A radio whip hangs under each rear arm joint of a drone. It needs a base that holds it clear of the joint and covers its cable.

Datum: the joint's flat underside, z down; x out along the arm from the joint plane, y across.
- Joint: the flat ends at the joint plane. Beyond it the arm's moving half passes 0.5 mm above the datum, and swings aside in the fold.
- Screws: M3 at x −13, y ±22.
- Cable: 2.8 mm, leaves the joint at x −8.5, y 0.
- Whip: 142 mm long, 16 g, M6 stud 8 mm long with a thin nut 10 mm across flats. It must seat at x −3, y 0, z about 30.
- A pull knob, 22 mm across, stands at x 0, y 30 or −30 depending on the side of the aircraft, from z 5.5 to 20.5. It must come out freely.
- Rotor wash, vibration, spray, sun, knocks from hands.
- The base must let radio waves pass.
- 800 a year, one shape for both sides.

The knob decides the form. Its edge comes within 19.1 mm of the whip's axis, so a straight column 40 mm across would foul it. This base is a cone: 20 mm in radius at the joint, 18.2 mm where the knob begins, 10 mm at the whip. That leaves about 1 mm.

Glass-filled nylon is stiff, stands knocks and doesn't screen the whip as metal would. The cone releases from an injection mould without slides, open end up. Walls are about 2 mm.

The hollow covers the cable's exit and leaves 17 mm inside at the bottom for the nut. A 6.4 mm hole takes the stud; floor and nut use 5.2 of its 8 mm.

The hollow's rim reaches 17 mm past the joint plane, where the flat no longer covers it, so spray and rinse water run in. Without a drain, up to 16 ml would stand round the nut and the cable's end. A 3 mm hole at x 6.5, y 0, through the foot of the wall and parallel to the stud, lets it out. It cuts into the edge of the hollow's floor, so that the water drains from the bottom. There it clears the whip's 15 mm foot by 0.5 mm, and the mould still needs no slides.

Two lugs with 3.4 mm holes carry the screws. They are 4.5 mm thick and end 1 mm before the knob begins. Being symmetrical, the base fits port and starboard.

The model, in CadQuery:

```python
"""Whip mount. z = 0 is the middle of the joint, 21.75 above its flat underside, and z points up; x and y are the brief's."""

import math
import cadquery as cq

HINGE_H = 43.5
AERIAL_SCREWS = [(-13, 22), (-13, -22)]
AERIAL_X = -3
WHIP_Z = -52
AERIAL_LUG = 4.5
WHIP_DRAIN, WHIP_DRAIN_D = (6.5, 0), 3  # through the foot of the wall, beside the whip's foot; lets spray and rinse water out


def turned(profile):
    """A solid of revolution about z from (radius, z) corners."""
    return cq.Workplane("XZ").polyline(profile).close().revolve(360, (0, 0, 0), (0, 1, 0))


def whip_skin(wall=0.0):
    return turned([(0, wall - HINGE_H / 2), (20 - 0.8 * wall, wall - HINGE_H / 2), (10 - 0.7 * wall, WHIP_Z + wall), (0, WHIP_Z + wall)]).translate((AERIAL_X, 0, 0))


stud = 6

z = -HINGE_H / 2
base = whip_skin()
for x, y in AERIAL_SCREWS:
    lug = (
        cq.Workplane("XY", origin=(0.75 * x, 0.75 * y, z))
        .slot2D(0.5 * math.hypot(x, y) + 8.5, 8.5, math.degrees(math.atan2(y, x)))
        .extrude(-AERIAL_LUG, taper=2)
    )
    base = base.union(lug)

base = (
    base.cut(whip_skin(2))
    .copyWorkplane(cq.Workplane("XY", origin=(0, 0, z)))
    .pushPoints(AERIAL_SCREWS)
    .circle(3.4 / 2)
    .cutThruAll()
    .copyWorkplane(cq.Workplane("XY", origin=(0, 0, z)))
    .pushPoints([(AERIAL_X, 0)])
    .circle((stud + 0.4) / 2)
    .cutThruAll()
    .copyWorkplane(cq.Workplane("XY", origin=(0, 0, z)))
    .pushPoints([WHIP_DRAIN])
    .circle(WHIP_DRAIN_D / 2)
    .cutThruAll()
)

result = base
```
